Above the door side of a container substation runs a rail 5,702 long, from one upper corner fitting to the other. Please design it.

From its left end, posts 120 wide and 100 deep carry it at 922 and 2,792. To the right of the second post it bridges a doorway of 2,920, with only 8 of air over the doors. Four roof bows, 60 high, meet its rear face flush with the top, and the roof sheets lie on it.

Two limit switches sit on the rear face, 16 above the underside, at 1,707 and 2,007, each with two M4 screws 28 apart. Earth leads take an M6 screw each in the underside, at 2,972 and 5,652, 78 behind the front face.

Loads: two men on the roof, 3 kN, and about 8 kN m in a jerky crane lift, 27% of the transformer's 29 kN m on this side. Outdoors; 120 a year.

What could go wrong first is a jammed door, so I look at the sag over the wide doorway. A square hollow section, 100 × 100 × 4, has a second moment of area of 2.26 million mm⁴. Under two men in mid-span it sags by 3,000 × 2,920³ / (48 × 210,000 × 2,260,000) = 3.3 mm, and the doors have 8.

The crane lift asks for strength: 8 kN m on 45 cm³ makes 177 MPa, half the yield of S355. The section is also as deep as the posts that it stands on, and its flat rear face takes the ends of the bows.

It is sawn to length and welded in. Nobody can hold a nut inside a closed tube, so the screws are threaded into the wall: four M4 holes in the rear face and two M6 in the underside, drilled in a jig. The 4 mm wall gives the M6 screws four full threads, and the M4 more than five.

The model, in CadQuery:

```python
"""Front top rail, drawn about its middle: x runs to the right, y to the rear, z up."""

import cadquery as cq

SIDES = (-1, 1)


def row(count, pitch, middle=0):
    return [middle + (i - (count - 1) / 2) * pitch for i in range(count)]


LENGTH, HEIGHT = 6058, 2591  # ISO 668, 20 ft
TIMBER_H = 100
RAIL = 100
INSET = 8
TOP_WALL = 4
CORNER_L = 178
CORNER_H = 118
HEAD = TIMBER_H + HEIGHT - CORNER_H  # underside of the top frame
POST_W = 120
END_X = INSET + RAIL  # inner face of the end frames
BAY_X, BAY_W = 2035, 1750
POST_XS = row(2, BAY_W + POST_W, BAY_X)
LV_FROM = POST_XS[1] + POST_W / 2
LV_W = LENGTH - END_X - LV_FROM
LV_X = LV_FROM + LV_W / 2
STAY_Y = 78
BOND_IN = 120
LIMIT_XS = row(2, 300, BAY_X)
LIMIT_Z = HEAD + 16
LIMIT_SCREWS = row(2, 28)


def hollow(length, wide, high, wall):
    """A length of rectangular hollow section."""
    outer = cq.Workplane("XY").box(length, wide, high).edges("|X").fillet(2 * wall)
    inner = cq.Workplane("XY").box(length, wide - 2 * wall, high - 2 * wall).edges("|X").fillet(wall)
    return outer.cut(inner)


def header_taps():
    return [(side * (LV_W / 2 - BOND_IN) + LV_X - LENGTH / 2, STAY_Y - RAIL / 2) for side in SIDES]


def make_top_rail():
    return hollow(LENGTH - 2 * CORNER_L, RAIL, RAIL, TOP_WALL)


def limit_taps():
    return [(x + u - LENGTH / 2, LIMIT_Z - HEAD - RAIL / 2) for x in LIMIT_XS for u in LIMIT_SCREWS]


limit_holes = (
    cq.Workplane("XZ", origin=(0, RAIL / 2, 0))
    .pushPoints(limit_taps())
    .circle(4 / 2)
    .extrude(TOP_WALL)
)
header_holes = (
    cq.Workplane("XY", origin=(0, 0, -RAIL / 2))
    .pushPoints(header_taps())
    .circle(6 / 2)
    .extrude(TOP_WALL)
)

result = make_top_rail().cut(limit_holes).cut(header_holes)
```
